A 6 mm round cable leaves an encoder cap through a sloping hood. This plate forms the hood's top, squeezes the seal and keeps the cable from being pulled out.

Origin: the cable's axis on the hood's flat seat. The seat runs from 8.4 on the low side, where it is 20.6 wide, to 9.4 on the high side, where it is 20.2 wide. The hood's end faces carry on upward, leaning in by 22° on the low side and 32° on the high side.

Below the seat is a conical gland, 10.4 across at the top, narrowing at 25° a side. A rubber grommet lies in it with its top 0.3 down; it should be pressed in by 0.5. Under the grommet a 7.2 brass ring is crimped on the cable. Two 2.2 tapping screws enter the hood at x = ±7.6.

Allow for a 30 N pull. It's black, indoors, near 100 °C, 20,000 a year, and the mould may have no slide.

The plate is moulded in flame-rated PBT with 30 % glass, which stays stiff near 100 °C. It parts on its seat face, and every hole and side is drafted along the cable, so the mould just opens and shuts.

A conical nose on the underside stands 0.8 mm proud. The grommet lies 0.3 mm down, so the nose presses it by 0.5 mm, and the gland's cone turns that into grip on the cable. The nose is 10.1 mm at its root and enters the 10.4 mm gland freely.

The cable hole is 6.3 mm at its narrow end. The 7.2 mm ring can't pass it, so a pull ends in the plate and its two screws. With 30 N between screws 15.2 mm apart, the 2.4 mm plate sees about 14 MPa beside the hole.

The screw holes are 2.4 mm. The plate is 20.4 mm wide, so its sides stay within about 0.1 mm of the hood's, and its ends continue the hood's slopes.

The part in build123d (millimetres):

```python
"""Hood plate. The hood above its seat; its nose squeezes the grommet round the encoder cable."""

import math
from build123d import *

HOUSING_REAR = -113
BODY_REAR = -135.5
GASKET_GAP = 0.5
CAP_RIM = HOUSING_REAR - GASKET_GAP
CAP_BACK = BODY_REAR - CAP_RIM
HOOD_W, HOOD_FRONT, HOOD_PEAK, HOOD_TOP, HOOD_BACK_TOP, HOOD_SLOPE = 20.6, -1, -15.2, 40.5, 35.5, 22
HOOD_PLATE_T, HOOD_CABLE_AT, HOOD_SCREW_X = 2.4, 7.9, 7.6  # the cable's place is down the slope from the peak
GLAND_D = 10.4
GLAND_CONE = 25
GLAND_NOSE = 0.8
ENCODER_CABLE_D = 6


def polar(radius, degrees):
    return radius * math.cos(math.radians(degrees)), radius * math.sin(math.radians(degrees))


def tan(degrees):
    return math.tan(math.radians(degrees))


def level(z):
    return Plane.XY.offset(z)


def profile(points, plane=Plane.XZ):
    """A closed outline; on Plane.YZ the points are y and z."""
    with BuildSketch(plane) as sketch:
        Polygon(*points, align=None)
    return sketch.sketch


def circles(z, diameter, places=((0, 0),)):
    with BuildSketch(level(z)) as sketch:
        with Locations(*places):
            Circle(diameter / 2)
    return sketch.sketch


HOOD_NORMAL = Vector(0, *polar(1, HOOD_SLOPE))
HOOD_SCREWS = [(HOOD_SCREW_X, 0), (-HOOD_SCREW_X, 0)]

downhill = HOOD_CABLE_AT - (HOOD_FRONT - HOOD_PEAK) / HOOD_NORMAL.Y
back_slope = HOOD_SLOPE + math.degrees(math.atan2(HOOD_TOP - HOOD_BACK_TOP, HOOD_PEAK - CAP_BACK))
side = [(downhill - HOOD_PLATE_T * tan(HOOD_SLOPE), 0), (HOOD_CABLE_AT + HOOD_PLATE_T / tan(back_slope), 0), (HOOD_CABLE_AT, HOOD_PLATE_T), (downhill, HOOD_PLATE_T)]
with BuildPart() as plate:
    extrude(profile(side, Plane.YZ), amount=HOOD_W, both=True)
    with BuildSketch():
        Rectangle(HOOD_W - 0.2, 30)
    extrude(amount=HOOD_PLATE_T, taper=2, mode=Mode.INTERSECT)
    extrude(circles(0, GLAND_D - 0.3), amount=-GLAND_NOSE, taper=GLAND_CONE)
    extrude(circles(-GLAND_NOSE, ENCODER_CABLE_D + 0.3), amount=HOOD_PLATE_T + GLAND_NOSE, taper=-5, mode=Mode.SUBTRACT)
    extrude(circles(0, 2.4, HOOD_SCREWS), amount=HOOD_PLATE_T, taper=-1, mode=Mode.SUBTRACT)

result = plate.part
```
